Background: this wall separates the battery bay from the stern bay in each hull of a small catamaran. If one bay floods, the other must stay dry.

Datum: hull centre line, z from the skeg tips; y outboard, mm.
- Outside of the shells here, half-breadth at height, about: 64 at 139, 191 at 192, 206 at 356, 183 at 445. Walls are 3.5 thick and stray by 1.
- The hull ends in a rim at z 348, where its outside half-breadth is 201. The deck laps over it from outside, down to z 318.
- A 5 mm keelson stands on the centre line, slotted from 24 above its lower edge upward.
- Four battery cores pass in M16×1.5 glands at y −168, −136, −104, −72, z 400.
- A leak sensor's line passes in an M12×1.5 gland at y −165, z 366.
- A 340 × 90 switch panel, about 1 kg, stands on the aft face at z 290.
- Water pressure up to 3 kPa.
- 80 a year, for port and starboard.

The outline is irregular and the load small, so this is 5 mm ABS sheet, cut on a router, with the slot's inner corners filed square. A laser would melt the edge, and ABS gives off hydrogen cyanide as it burns. Under 3 kPa a panel 300 mm high sees about 0.38 × 0.003 × 300² / 5² = 4 MPa.

The edge stays 2 mm off both shells. That gap absorbs their scatter and is filled with adhesive, which also makes the seal. The outline steps outward above the hull's rim to follow the deck.

A 5.3 mm slot rises from the lower edge to just over 24 mm, and halves the plate over the keelson. There are no drain holes, as the wall must be watertight.

The gland threads are tapped straight through the sheet: 5 mm is a little over three turns at 1.5 mm pitch. Because they go right through, the same plate turned over fits the other hull.

The model, in build123d:

```python
"""Aft bulkhead."""

from functools import cache
from math import atan2, hypot, pi, radians, tan
from build123d import *

SIDES = (-1, 1)  # port, starboard
DOWN = (0, 0, -1)
AFT = (1, 0, 0)
TO_PORT = (0, -1, 0)
TO_STARBOARD = (0, 1, 0)
BOND = 0.15  # glue line under a loose piece that is pressed home, and in the slots of cut sheet
LAP = 1.5  # least bond line between two shells: it takes up the scatter of their walls and lengths
FRAME_GAP = 2  # bond line between a frame and the formed shells round it, which stray by 1 a side
PITCH = {3: 0.5, 4: 0.7, 5: 0.8, 6: 1, 8: 1.25, 10: 1.5, 12: 1.75}  # ISO metric coarse
WALL = 3.5
DECK_Z = 445
SKIRT, SKIRT_DRAFT, HULL_RIM = 38, 1.5, 8  # the deck's band laps over the hull, whose rim lies just under the sheer
SHEER = [(30, 15, 454), (74, 41, 450), (142, 76, 442), (240, 115, 431), (350, 147, 418), (480, 173, 404), (640, 192, 390),
         (850, 202, 376), (1150, 205, 365), (1500, 206, 358), (1850, 206, 354), (2150, 206, 353), (2459, 206, 353)]
DECK_EDGE = [(66, 12, 570), (106, 27, 570), (168, 48, 570), (260, 75, 570), (365, 100, 570), (490, 121, 570), (645, 136, 570),
             (850, 144, 570), (1150, 148, 570), (1500, 150, 570), (1850, 150, 570), (2150, 150, 570), (2432, 150, 570)]
CHINE = [(138, 17, 286), (173, 34, 276), (228, 58, 264), (307, 88, 252), (400, 116, 241), (515, 142, 230), (660, 163, 220),
         (860, 177, 210), (1150, 186, 200), (1500, 190, 194), (1850, 192, 190), (2150, 193, 189), (2428, 193, 189)]
KEEL = [(166, 12, 244), (188, 12, 220), (228, 12, 177), (294, 12, 131), (387, 12, 106), (505, 12, 99), (655, 12, 98),
        (860, 12, 98), (1150, 16, 102), (1500, 44, 124), (1850, 88, 157), (2150, 104, 166), (2422, 104, 166)]
CHINE_R, STERN_R, DECK_EDGE_R = 14, 25, 15  # the chine's hard edge is rounded
STRUT_X = (812, 2113)
HATCH_PITCH = 413
HATCH_X = [1037 + k * HATCH_PITCH for k in range(3)]
BULKHEAD_T = 5
FRAME_BITE = 0.5  # a frame is measured so far behind its front face, for the flare of the bow
STRUT_BACKING_W = 30
BAR_ROOM = 8  # a frame stands so far ahead of each strut's bar: the deck comes down clear of it, and the nuts are reached through the hatches
STRUT_FRAME_X = [x - STRUT_BACKING_W / 2 - BAR_ROOM - BULKHEAD_T / 2 for x in STRUT_X]
BULKHEAD_X, ARCH_X = [STRUT_FRAME_X[0], *(x + HATCH_PITCH / 2 for x in HATCH_X[:2])], STRUT_FRAME_X[1]
FLOOR_PITCH, BOW_FLOOR_TOP, FLOOR_TOP = HATCH_PITCH / 3, 300, 250  # floors stiffen the bottom between the bulkheads
FLOOR_X = dict(zip("ABCDEFGHI", (BULKHEAD_X[1] + k * FLOOR_PITCH for k in (-6, -5, -4, -2, -1, 1, 2, 4, 5))))
LIMBER_D, LIMBER_AT = 12, (12, 18)  # beside the keelson, and over a frame's lower edge
HALVING = 24
POWER_WAYS = (-168, -136, -104, -72)
POWER_Z = 400
LEAK_WAY = (-165, 366)
ON_BASE = (Align.CENTER, Align.CENTER, Align.MIN)


def toward(at, way, x=None):
    """The place at a point whose z points a given way."""
    return (Plane(at, x, way) if x else Plane(at, z_dir=way)).location


def hole(d, at, depth, along=DOWN, **more):
    return {"at": tuple(at), "along": tuple(along), "d": d, "depth": depth, **more}


def tap_drill(m, pitch):
    return round(m - pitch + 0.01, 1)


def tapped(m, at, depth, along=DOWN, pitch=None, through=False):
    """A thread of that depth; in a blind hole the tap drill goes three pitches further."""
    lead = pitch or PITCH[m]
    return hole(tap_drill(m, lead), at, depth if through else depth + 3 * lead, along, tap=m, tap_depth=depth, pitch=lead, through=through)


@cache
def hole_shape(d, depth, tap, tap_depth, countersink):
    """A hole along z, with its thread at the major diameter."""
    if tap and tap_depth >= depth:
        d, tap = tap, None
    mouth = [(tap / 2, 0), (tap / 2, tap_depth), (d / 2, tap_depth)] if tap else [(countersink / 2, 0), (d / 2, (countersink - d) / 2)] if countersink else [(d / 2, 0)]
    with BuildPart() as shape:
        revolve(half_section([(0, -0.5), (mouth[0][0], -0.5), *mouth[0 if countersink else 1:], (d / 2, depth), (0, depth)]))
    return shape.part


def drill(holes):
    """Cuts the holes from the part that is being built."""
    shapes = [hole_shape(h.get("ream", h["d"]), h["depth"], h.get("tap"), h.get("tap_depth"), h.get("countersink")) for h in holes]
    add([toward(h["at"], h["along"]) * shape for h, shape in zip(holes, shapes)], mode=Mode.SUBTRACT)


def half_section(points):
    """The section of a round piece from (radius, z) points; a third value is a chamfer, or a fillet if negative."""
    with BuildSketch(Plane.XZ) as section:
        with BuildLine():
            Polyline([p[:2] for p in points], close=True)
        make_face()
        for r, z, size in (p for p in points if len(p) == 3):
            corner = section.vertices().sort_by_distance((r, z))[0]
            chamfer(corner, size) if size > 0 else fillet(corner, -size)
    return section.sketch


def rod(d, low, high, at=(0, 0), mode=Mode.ADD):
    """A round feature along z on the part that is being built."""
    with Locations((*at, low)):
        Cylinder(d / 2, high - low, align=ON_BASE, mode=mode)


def block(x, y, z, mode=Mode.ADD):
    """A square feature between three pairs of limits on the part that is being built."""
    with Locations((sum(x) / 2, sum(y) / 2, sum(z) / 2)):
        Box(abs(x[1] - x[0]), abs(y[1] - y[0]), abs(z[1] - z[0]), mode=mode)


def closed(line, nose=1.0):
    """A hull's line, from the middle of its round stem to the point where its round stern corner meets the transom."""
    points = [Vector(p) for p in line]
    first, along = points[0], entry(points).normalized()
    bulge = nose * first.Y * tan((pi / 2 - atan2(along.Y, hypot(along.X, along.Z))) / 2)
    return [Vector(first.X, 0, first.Z) - Vector(along.X, 0, along.Z).normalized() * bulge, *points, points[-1] + (STERN_R, -STERN_R, 0)]


def entry(points):
    """The way in which a line leaves the stem, for each mm along the hull."""
    a, b = (SHEER[k][0] - SHEER[0][0] for k in (1, 2))
    return ((points[1] - points[0]) * (b / a) - (points[2] - points[0]) * (a / b)) / (b - a)


def fair(line):
    """The curve of a line up to its last, straight run. All lines share the sheer's stations."""
    stations = [row[0] for row in SHEER[:-1]]
    run = (line[-2] - line[-3]) / (SHEER[-1][0] - stations[-1])
    return Edge.make_spline(line[1:-2], tangents=[entry(line[1:]), run], parameters=stations, scale=False)


def tangents(line):
    curve = fair(line).geom_adaptor()
    ways = [Vector(curve.DN(row[0], 1)).normalized() for row in SHEER[:-1]]
    return [Vector(TO_STARBOARD), *ways, ways[-1], Vector(TO_PORT)]


def panels(lines, k, j, along):
    """The ways across the panels that meet at point j of line k, the lower one first."""
    ways = [lines[i + 1][j] - lines[i][j] for i in (k - 1, k) if 0 <= i < len(lines) - 1]
    if k == 0 and lines[0][0].Z != lines[0][-1].Z:  # the keel's flat
        ways.insert(0, -entry(lines[0][1:]) if j == 0 else Vector(AFT if j > len(SHEER) else TO_STARBOARD))
    return [(way - along * way.dot(along)).normalized() for way in ways]


def inset(lines, wall):
    """The lines, lowest first, moved inward by a wall's thickness, with mitres between the panels."""
    moved = []
    for k, line in enumerate(lines):
        moved.append([])
        for j, along in enumerate(tangents(line)):
            normals = [along.cross(way) for way in panels(lines, k, j, along)]
            level = Vector(normals[0].X, normals[0].Y, 0)
            step = (normals[0] + normals[1]) / (1 + normals[0].dot(normals[1])) if len(normals) == 2 else level / level.dot(level)
            moved[k].append(line[j] + step * wall)
    return moved


def beside_sheer(inward, drop=0.0, z=None, lean=0.0):
    """A line so far inside and under the sheer; with z, carried on from there to that level, leaning outward as it rises."""
    line = []
    for point, along in zip(closed(SHEER), tangents(closed([(x, b, 0) for x, b, _ in SHEER]))):
        level = point.Z - drop if z is None else z
        step = inward - (level - point.Z + drop) * tan(radians(lean))
        line.append(Vector(point.X + along.Y * step, point.Y - along.X * step, level))
    return line


def at_station(line, x):
    """Half breadth and height of a line at x."""
    point = fair(line).intersect(Plane.YZ.offset(x)).vertices()[0]
    return point.Y, point.Z


def at_height(low, high, z):
    return low[0] + (high[0] - low[0]) * (z - low[1]) / (high[1] - low[1]), z


def sheer_view(drop):
    ends = [(-80, SHEER[0][2] + 9), *((x, z) for x, _, z in SHEER), (2580, SHEER[-1][2])]
    return Edge.make_spline([Vector(x, z - drop) for x, z in ends])


def hull_lines():
    slope = tan(radians(SKIRT_DRAFT))
    rim = WALL + LAP - HULL_RIM * slope
    return [closed(KEEL, 0.65), closed(CHINE), beside_sheer(rim + (SKIRT - HULL_RIM) * slope, SKIRT), beside_sheer(rim, HULL_RIM, 490, SKIRT_DRAFT)]


def deck_lines(low=280):
    return [beside_sheer(0, 0, low, -SKIRT_DRAFT), closed(SHEER), closed(DECK_EDGE)]


@cache
def inner_lines(gap):
    """The lines of a hull's inside and of a deck's, so far off their walls."""
    return inset(hull_lines(), WALL + gap), inset(deck_lines(), WALL + gap)


def keel_z(x, gap=FRAME_GAP):
    return at_station(inner_lines(gap)[0][0], x)[1]


def hull_section(x, gap):
    """Half of a hull's inside at a frame's thickness about x. It steps out over the hull's rim to the deck."""
    x = min(x, SHEER[-2][0] - BULKHEAD_T)  # from there aft the lines run straight
    fore, aft = x - BULKHEAD_T / 2 + FRAME_BITE, x + BULKHEAD_T / 2
    keel, chine, skirt, beyond = (at_station(line, fore) for line in inner_lines(gap)[0])
    keel = keel[0], max(keel[1], keel_z(aft, gap))
    hem, sheer, edge = (at_station(line, fore) for line in inner_lines(gap)[1])
    rim = sheer_view(HULL_RIM).intersect(Plane.YZ.offset(fore)).vertices()[0].Y + gap
    return [keel, chine, skirt, at_height(skirt, beyond, rim), at_height(hem, sheer, rim), sheer, at_height(sheer, edge, DECK_Z - WALL - gap)]


def frame_outline(half, rounds):
    """A section from its half, with radii at the corners of those numbers."""
    with BuildSketch() as outline:
        Polygon(*half, *((-b, z) for b, z in half[::-1]), align=None)
        for k, radius in rounds.items():
            fillet([outline.vertices().sort_by_distance((side * half[k][0], half[k][1]))[0] for side in SIDES], radius)
    return outline.sketch


def frame_section(x, top=None, gap=FRAME_GAP):
    """A frame's outline, so far off the shells. A floor ends at its top; the others go on to the deck."""
    half, bilge = hull_section(x, gap), CHINE_R - WALL + 1 - gap
    if not top:
        return frame_outline(half, {0: bilge, 1: bilge, -1: DECK_EDGE_R - WALL + 0.5 - gap})
    keel, chine, skirt, *_ = half
    half = [keel, chine, at_height(chine, skirt, top)]
    if x < BULKHEAD_X[0]:  # toward the bow the bottom twists, and bellies out between keel and chine
        half.insert(1, at_station([(low + high) / 2 for low, high in zip(*inner_lines(gap)[0][:2])], x - BULKHEAD_T / 2 + FRAME_BITE))
    return frame_outline(half, {0: bilge, -2: bilge})


FRAMES = dict(sorted({**dict.fromkeys((*BULKHEAD_X, ARCH_X)), **{x: BOW_FLOOR_TOP if x < BULKHEAD_X[0] else FLOOR_TOP for x in FLOOR_X.values()}}.items()))
HALVING_W = BULKHEAD_T + 2 * BOND
GLAND_HOLES = [tapped(16, (way, POWER_Z, BULKHEAD_T / 2), BULKHEAD_T, pitch=1.5, through=True) for way in POWER_WAYS]
LEAK_HOLE = [tapped(12, (*LEAK_WAY, BULKHEAD_T / 2), BULKHEAD_T, pitch=1.5, through=True)]
AFT_BULKHEAD_HOLES = GLAND_HOLES + LEAK_HOLE


def notch(width, low, high, middle=0):
    """A square cut through the flat piece that is being built."""
    block((middle - width / 2, middle + width / 2), (low, high), (-BULKHEAD_T, BULKHEAD_T), Mode.SUBTRACT)


def limbers(*places):
    """The holes that let bilge water through the flat piece that is being built."""
    for at in places:
        rod(LIMBER_D, -BULKHEAD_T, BULKHEAD_T, at, Mode.SUBTRACT)


def frame(x, watertight=False):
    """A frame as it lies flat, y up."""
    outline, keel = frame_section(x, FRAMES[x]), keel_z(x)
    with BuildPart() as plate:
        extrude(outline, amount=BULKHEAD_T / 2, both=True)
        notch(HALVING_W, 0, keel + HALVING + BOND)
        if not watertight:
            limbers(*((side * LIMBER_AT[0], keel + LIMBER_AT[1]) for side in SIDES))
    return plate.part


def bulkhead(x, holes=()):
    """Adhesive fills its halving, and seals it round the keelson."""
    blank = frame(x, watertight=True)
    with BuildPart() as plate:
        add(blank)
        if holes:
            drill(holes)
    return plate.part


@cache
def make_aft_bulkhead():
    return bulkhead(BULKHEAD_X[2], AFT_BULKHEAD_HOLES)


result = make_aft_bulkhead()
```
